A robot leg's lift gear runs greased, close to mud and grit. Design its guard.

Datum: the hip frame's swing axis is x = 0, z is up from its foot, and y = 0 is its mid-plane.

- The motor's cheek has its inner face at y = 16. Its outline wraps a 23 mm radius round (x -13, z 27.2) and 7.5 round (-24.6, 77.5).
- The pinion, 26 mm across, sits at (-13, 27.2) from y = 7 to 15. Its shaft ends at y = 4.
- It drives a toothed sector, y = 7 to 13, that turns about (14, 74) with a 43 mm tip radius. The link beside it sweeps 23 mm about the same point, through y = 0.
- Two bosses with M3 threads end at y = 7, at (-24.6, 77.5) and (-27.5, 39.4).
- The frame's sill, top at z = 8, runs from x = -13 outward. A circlip, 1 mm thick, slides in just above it, over a stub at x = 0 that ends at z = 8.4.
- The guard goes in along y through an opening that ends at x = 6.5.

60 a year.

The cheek already closes one side of the gear, so the guard is a shallow lid facing it. Its plate is 1.6 mm thick with the inner face at y = 3.4, which leaves 0.6 mm to the shaft's end. The outline follows the cheek's, 0.3 mm inside it.

A rim runs from the plate to 0.1 mm short of the cheek, but only round the back and below. Towards the link it is left off, since the sector passes there. From x = -13 outward the frame's sill lies underneath instead. This is a cover and no seal: 2 mm stay open over the sill, and 12.6 mm between plate and cheek towards the link. Grit can still come in there, so the teeth want wiping and fresh grease after muddy work.

Three cuts keep ways free:
- a 24 mm radius round the link's pivot, which takes nothing off, since the outline already passes 24.3 mm from it;
- everything beyond x = 6, so that the guard passes the frame's opening;
- everything below z = 10 over the sill, for the circlip.

Two 7 mm bosses, 3.6 mm high, meet the frame's threads. I print it in PA12 powder: tough, and untroubled by grease. Sixty a year do not pay for a mould.

The model, in FreeCAD:

```python
"""Gear guard right. Covers pinion and mesh opposite the motor's cheek; towards the link it is open"""

import math
import FreeCAD as App
import Part
from FreeCAD import Vector


def sin(degrees):
    return math.sin(math.radians(degrees))


def cos(degrees):
    return math.cos(math.radians(degrees))


def polar(radius, angle, centre=(0, 0)):
    return centre[0] + radius * cos(angle), centre[1] + radius * sin(angle)


CLEAR = {2: 2.4, 2.5: 2.9, 3: 3.4, 4: 4.5}
WALL = 1.6
CAGE_GAP = 110
HIP_GAP = 3
HIP_H = CAGE_GAP - 2 * HIP_GAP
HIP_W = 40
CHEEK = 4
HIP_BACK = -13
HIP_FRONT = 29
HIP_SILL = 8
HIP_INSIDE = HIP_W - 2 * CHEEK
HIP_OPEN = 6.5
LUG_R = 23
UPPER_PIVOT = (14, 74)
LINK_ANGLE = 41
UPPER_W = 14
MODULE = 1
PINION_TEETH = 24
WHEEL_TEETH = 84
MESH_ANGLE = 240
LIFT_CLOCK = 80
LIFT_AXIS = polar(MODULE * (PINION_TEETH + WHEEL_TEETH) / 2, MESH_ANGLE, UPPER_PIVOT)
TOOTH_ANGLE, SECTOR_TEETH = 360 / WHEEL_TEETH, range(-3, 13)
LIFT_STOP, STOP_BOSS_D, STOP_REACH, STOP_EAR, GUARD_BOSS_D, GUARD_FACE = -2, 8, 36, 7.5, 7, 3.4  # the sector meets a boss, 2 degrees below level
SECTOR_HUB, SECTOR_ENDS = 10.5, [MESH_ANGLE - LINK_ANGLE + (k + e) * TOOTH_ANGLE for k, e in ((SECTOR_TEETH[0], -0.2), (SECTOR_TEETH[-1], 0.2))]
SECTOR_CORNER = MODULE * (WHEEL_TEETH / 2 + 1) + 2
STOP_ANGLE = SECTOR_ENDS[0] + LIFT_STOP - math.degrees(math.acos(SECTOR_HUB / SECTOR_CORNER))
STOP_BOSS = polar(STOP_REACH, STOP_ANGLE + 90, polar(SECTOR_HUB + STOP_BOSS_D / 2, STOP_ANGLE, UPPER_PIVOT))
GUARD_SCREWS = [STOP_BOSS, polar(19, LIFT_CLOCK + 60, LIFT_AXIS)]
CLIP_WAY = 2
Y = Vector(0, 1, 0)


def belt(y, *wheels):
    """The outline that runs anticlockwise round circles (x, z, radius), as a face at y."""
    def point(wheel, angle):
        x, z = polar(wheel[2], angle, wheel[:2])
        return Vector(x, y, z)

    following = wheels[1:] + wheels[:1]
    outs = []
    for (u, v, r), (p, q, s) in zip(wheels, following):
        outs.append(math.degrees(math.atan2(q - v, p - u) - math.acos((r - s) / math.hypot(p - u, q - v))))
    edges = []
    for wheel, after, start, end in zip(wheels, following, outs[-1:] + outs[:-1], outs):
        middle = start + (end - start) % 360 / 2
        edges.append(Part.Arc(point(wheel, start), point(wheel, middle), point(wheel, end)).toShape())
        edges.append(Part.LineSegment(point(wheel, end), point(after, end)).toShape())
    return Part.Face(Part.Wire(edges))


def block(x0, x1, y0, y1, z0, z1):
    return Part.makeBox(x1 - x0, y1 - y0, z1 - z0, Vector(x0, y0, z0))


def rod(at, way, d, length):
    return Part.makeCylinder(d / 2, length, Vector(*at), way)


def hull(y, inset):
    return belt(y, (*STOP_BOSS, STOP_EAR - inset), (*LIFT_AXIS, LUG_R - inset))


rim, back = HIP_INSIDE / 2 - GUARD_FACE - 0.1, HIP_BACK - 0.3
part = hull(GUARD_FACE - WALL, 0.3).extrude(Y * (WALL + rim))
part = part.cut(hull(GUARD_FACE, 0.3 + WALL).extrude(Y * rim))
part = part.cut(block(STOP_BOSS[0], HIP_FRONT, GUARD_FACE, HIP_W, LIFT_AXIS[1], HIP_H))
part = part.cut(block(back, HIP_FRONT, GUARD_FACE, HIP_W, 0, HIP_H))
part = part.cut(block(back, HIP_FRONT, 0, HIP_W, 0, HIP_SILL + CLIP_WAY))
part = part.cut(block(HIP_OPEN - 0.5, HIP_FRONT, 0, HIP_W, 0, HIP_H))
part = part.cut(rod((UPPER_PIVOT[0], 0, UPPER_PIVOT[1]), Y, 48, HIP_W))  # way for the upper link
for x, z in GUARD_SCREWS:
    part = part.fuse(rod((x, GUARD_FACE, z), Y, GUARD_BOSS_D, UPPER_W / 2 - GUARD_FACE)).removeSplitter()
    part = part.cut(rod((x, 0, z), Y, CLEAR[3], UPPER_W / 2))

result = part.removeSplitter()
Part.show(result)
```
